Every wheel of our bench grinder needs a removable outer side on its guard, so that the owner can change the wheel. It closes against the edge of a steel band, 223 mm across outside. Three M5 bolts at 106 mm radius hold it, 60°, 180° and 300° round from the middle of the working opening. The shaft end stands 10 mm out past the band's edge, with a nut 27.7 mm across its corners, and the wheel flange is 68 mm across. No more than 90° of the rim may be exposed. It should serve the left wheel as well as the right one; that makes 100,000 a year.

The bolts and the opening are symmetrical about the opening's middle, so a symmetrical cover fits both wheels and one set of tools makes all 100,000. It is drawn from 1.5 mm DC01, a soft sheet that takes the dome well, then trimmed, pierced and powder coated.

The rim is 116 mm in radius and 8.5 mm deep, and overlaps the band by 7 mm, so sparks find no straight way out. At the middle a cone rises 12.5 mm, from 42 to 19 mm radius, and leaves 2.5 mm of air over the shaft end. The opening is cut 44° to each side, 88° in all. It stops 52 mm from the axis, so flange and nut stay covered, and its inner corners are rounded to 10 mm. The bolt holes are 5.5 mm.

The part in FreeCAD (millimetres):

```python
"""Cover. Its outer face lies on z = 0 and the cone points outward, toward -Z; the band's edge meets the sheet at z = 1.5."""

import FreeCAD as App
import Part
from FreeCAD import Vector
from math import cos, radians, sin, tan

CLEAR_M5 = 5.5
GUARD_R = 116
RIM_H = 8.5
RIM_ROUND = 4.5
COVER_T = 1.5
MOUTH_ANGLE = 44
MOUTH_EDGE = 52
HUB_R, HUB_H = (19, 42), 12.5
BOLT_R, BOLT_ANGLES = 106, (60, 180, 300)  # from the middle of the opening


def tan_deg(angle):
    return tan(radians(angle))


def polar(radius, angle):
    return radius * cos(radians(angle)), radius * sin(radians(angle))


def mouth():
    """The opening of a guard, toward +X."""
    near, far = MOUTH_EDGE * tan_deg(MOUTH_ANGLE), 2 * GUARD_R * tan_deg(MOUTH_ANGLE)
    z = -2 * HUB_H
    outline = Part.makePolygon([
        Vector(MOUTH_EDGE, -near, z),
        Vector(2 * GUARD_R, -far, z),
        Vector(2 * GUARD_R, far, z),
        Vector(MOUTH_EDGE, near, z),
        Vector(MOUTH_EDGE, -near, z),
    ])
    prism = Part.Face(outline).extrude(Vector(0, 0, 4 * HUB_H))
    corners = [
        e for e in prism.Edges
        if abs(e.CenterOfMass.x - MOUTH_EDGE) < 1e-6 and abs(e.CenterOfMass.y) > 1
    ]
    return prism.makeFillet(10, corners)


def cover_form():
    """The outside of the drawn cover: a rim round its plan and a cone at its middle."""
    hub = Part.makeCone(*HUB_R, HUB_H, Vector(0, 0, -HUB_H))
    disc = Part.makeCylinder(GUARD_R, RIM_H)
    lowest = min(disc.Edges, key=lambda e: e.CenterOfMass.z)
    form = disc.makeFillet(RIM_ROUND, [lowest]).fuse(hub).removeSplitter().Solids[0]
    hub_edges = [
        e for e in form.Edges
        if isinstance(e.Curve, Part.Circle) and HUB_R[0] - 1 < e.Curve.Radius < MOUTH_EDGE
    ]
    return form.makeFillet(5, hub_edges).Solids[0]


opening = mouth()
bolt_holes = [
    Part.makeCylinder(CLEAR_M5 / 2, 4 * COVER_T, Vector(*polar(BOLT_R, a), -2 * COVER_T))
    for a in BOLT_ANGLES
]

form = cover_form()
top = max(form.Faces, key=lambda f: f.CenterOfMass.z)
result = form.makeThickness([top], -COVER_T, 1e-4, True).cut([opening] + bolt_holes)
Part.show(result)
```
